A motor's permanent-magnet brake grips a steel armature, 47 mm across, 6 mm thick, with a 16 mm bore. This piece ties that armature to the shaft, for 4.5 N m without play and 5,000 motors a year. The shaft's tail is 10 mm across and 17 mm long behind a 12 mm step; it has a 3 x 3 x 14 mm key whose top is 6.2 mm from the axis, and an M4 thread in its end for clamping. Between the two parts lies a flat ring spring, 27 to 43 mm across and 0.4 mm thick, with six holes at 17.5 mm radius, used in turn for the armature's rivets, heads 4.4 mm across, and for M2.5 x 4 screws on this side. Released, the armature must rest 15.07 mm behind the step with the spring bent by 0.17 mm. No flux should leak into the shaft. From 10.27 to 13.27 mm behind the step, the piece turns in a 43 mm passage through the fixed rear cover.

Flux mustn't leak from the armature into the shaft, so the hub is aluminium. The key sets the grade: 4.5 N m is 900 N at 5 mm radius, on about 11 x 1.2 mm of flank, or 68 MPa. Alloy 7075-T6 bears that easily.

The part is round, so it is turned, and the keyway is broached through. An 18 mm boss leaves 2.4 mm at the keyway's corners. The flange is 41.6 mm across, which leaves 0.7 mm all round in the cover's passage, and 3.6 mm thick, exactly what an M2.5 x 4 screw has left below the spring. Three 5 mm holes between the threads clear the rivet heads.

A 24 mm shoulder inside the spring's bore stands 0.57 mm proud of the flange: 0.4 mm for the spring and 0.17 mm for its bend. The released armature rests there. A 15.9 mm nose guides its bore. The hub is 18 mm long, 1 mm longer than the tail, so the end screw clamps it against the step.

The part in CadQuery (millimetres):

```python
"""Brake hub."""

import math
import cadquery as cq

LEAD = 0.5  # lead-in chamfer
BREAK = 0.3  # broken edge
TAIL_D = 10
TAIL_KEY = (14, 3, 1.8)
SPRING_T = 0.4
SPRING_PRELOAD = 0.17  # the screws draw the flat spring down by this much, so that it holds the armature on the hub's shoulder
RIVET_R = 17.5
RIVET_ROOM = 5
HUB_SCREWS = [30, 150, 270]
HUB_THREAD = 2.5
ARMATURE_RIVETS = [90, 210, 330]
BRAKE_HUB_L = 18
BRAKE_HUB_NOSE = (16, 3.5)
BRAKE_HUB_SHOULDER = (24, SPRING_T + SPRING_PRELOAD)
BRAKE_HUB_D = 41.6
BRAKE_HUB_FLANGE = 3.6
BRAKE_HUB_BOSS = 18
BRAKE_HUB_PLAY = 0.02
GUIDE_PLAY = 0.1
KEYWAY_TOP = 6.4


def polar(r, angle):
    return r * math.cos(math.radians(angle)), r * math.sin(math.radians(angle))


def circle_of(r, angles):
    return [polar(r, a) for a in angles]


def section(points):
    """Half the section of a round feature, to be revolved about z."""
    return cq.Workplane("XZ").polyline(points).close()


HUB_FACE = BRAKE_HUB_L - BRAKE_HUB_NOSE[1]
HUB_STOP = HUB_FACE + BRAKE_HUB_SHOULDER[1]
HUB_NOSE_R = (BRAKE_HUB_NOSE[0] - GUIDE_PLAY) / 2
HUB_BORE_R = (TAIL_D + BRAKE_HUB_PLAY) / 2
HUB_OUTSIDE = [(BRAKE_HUB_BOSS / 2 - LEAD, 0), (BRAKE_HUB_BOSS / 2, LEAD), (BRAKE_HUB_BOSS / 2, HUB_FACE - BRAKE_HUB_FLANGE), (BRAKE_HUB_D / 2 - BREAK, HUB_FACE - BRAKE_HUB_FLANGE),
               (BRAKE_HUB_D / 2, HUB_FACE - BRAKE_HUB_FLANGE + BREAK), (BRAKE_HUB_D / 2, HUB_FACE), (BRAKE_HUB_SHOULDER[0] / 2, HUB_FACE), (BRAKE_HUB_SHOULDER[0] / 2, HUB_STOP),
               (HUB_NOSE_R, HUB_STOP), (HUB_NOSE_R, BRAKE_HUB_L - BREAK), (HUB_NOSE_R - BREAK, BRAKE_HUB_L)]
HUB_INSIDE = [(HUB_BORE_R + BREAK, 0), (HUB_BORE_R, BREAK), (HUB_BORE_R, BRAKE_HUB_L)]

hub = section(HUB_OUTSIDE + HUB_INSIDE[::-1]).revolve(360, (0, 0, 0), (0, 1, 0))
hub = hub.cut(
    cq.Workplane("XY")
    .center(0, KEYWAY_TOP / 2)
    .rect(TAIL_KEY[1], KEYWAY_TOP)
    .extrude(BRAKE_HUB_L)
)
for d, angles in ((HUB_THREAD, HUB_SCREWS), (RIVET_ROOM, ARMATURE_RIVETS)):
    hub = hub.cut(
        cq.Workplane("XY")
        .pushPoints(circle_of(RIVET_R, angles))
        .circle(d / 2)
        .extrude(BRAKE_HUB_L)
    )

result = hub
```
